- Block on top of a shot cylinder's head. It guides the rod that trips the plunger's position switches, and carries the switches' rail and a sheet cover.
- Datum: the head's flat top and the machine's centre plane. The flat is 240 mm wide and 34 mm long.
- The steel rod, 19.92 mm thick, slides lengthways 40 mm above the datum: 420 mm at up to 5 m/s. There is no oil supply.
- The switches work 2.5 mm from the rod, so it mustn't wander.
- The rail's foot goes on the rear face with two M8 screws, 53.5 mm to the far side, at heights of 27 and 53 mm.
- The cover is a channel, 236 mm wide inside. Its top rests 141 mm above the datum on two M5 screws, 120 mm apart.
- Die spray and dust.
- Build rate: 60 a year.

The rod slides dry, so I choose cast iron, whose graphite lets steel run on it without a bush. The block is milled from continuous-cast flat, which needs no pattern at 60 a year.

The hole is reamed to 20 mm, through the full 34 mm. That leaves the rod 0.08 mm of play, small beside the switches' gap of 2.5 mm.

The block also gives the cover its shape at this end. It is 141 mm high, so that the channel lies on it, and 234 mm wide, which leaves 1 mm a side. Its upper corners are rounded by 5 mm to clear the bends.

Two M12 screws, 190 mm apart, hold it on the head. Their heads are sunk to 72 mm above the foot, so that screws of 90 mm do instead of ones that reach through the whole height.

The M8 holes for the rail go right through. The top has two M5 holes for the cover.

CAD program (OpenSCAD, mm):

```openscad
// Switch guide.

$fn = 96;
eps = 0.01;

SHEET = 2;
CLEAR_M12 = 13.5;  // ISO 273
COUNTERBORE_M12 = 20;
SENSOR_GAP = 2.5;
SENSOR_PROUD = 8;
BRACKET_SCREWS = [[33, -13], [33, 13]];
SENSOR_REACH = SENSOR_GAP + SENSOR_PROUD;
SWITCH_ROD_Z = 160;
SWITCH_ROD_D = 20;
HEAD_SQUARE = 240;
HEAD_PLATE = 34;
COVER_Z = [126, 263];
GUIDE_BLOCK_SCREWS = [-95, 95];
GUIDE_BLOCK_SEAT = 72;
COVER_SCREWS = [-60, 60];

high = COVER_Z[1] - SHEET - HEAD_SQUARE / 2;
half_width = HEAD_SQUARE / 2 - SHEET - 1;
corner_r = 5;
rod_z = SWITCH_ROD_Z - HEAD_SQUARE / 2;

// The plate's outline, with its top corners rounded.
module outline() {
    hull() {
        translate([-half_width, 0])
            square([2 * half_width, high - corner_r]);
        for (side = [-1, 1])
            translate([side * (half_width - corner_r), high - corner_r])
                circle(r = corner_r);
    }
}

// A hole through the plate's thickness, at (y, z).
module cross_hole(d, y, z) {
    translate([-eps, y, z])
        rotate([0, 90, 0])
            cylinder(d = d, h = HEAD_PLATE + 2 * eps);
}

// An upright hole from a up to b, in the middle of the plate's thickness.
module upright_hole(d, y, a, b) {
    translate([HEAD_PLATE / 2, y, a])
        cylinder(d = d, h = b - a);
}

// Counterbored hole for a cap screw whose head bears at GUIDE_BLOCK_SEAT.
module sunk_hole(y) {
    upright_hole(COUNTERBORE_M12, y, GUIDE_BLOCK_SEAT, high + eps);
    upright_hole(CLEAR_M12, y, -eps, GUIDE_BLOCK_SEAT + eps);
}

difference() {
    rotate([90, 0, 90])
        linear_extrude(height = HEAD_PLATE)
            outline();

    cross_hole(SWITCH_ROD_D, 0, rod_z);

    for (y = GUIDE_BLOCK_SCREWS)
        sunk_hole(y);

    for (y = COVER_SCREWS)
        upright_hole(5, y, high - 16, high + eps);

    for (p = BRACKET_SCREWS)
        cross_hole(8, p[0] + SWITCH_ROD_D / 2 + SENSOR_REACH, p[1] + rod_z);
}
```
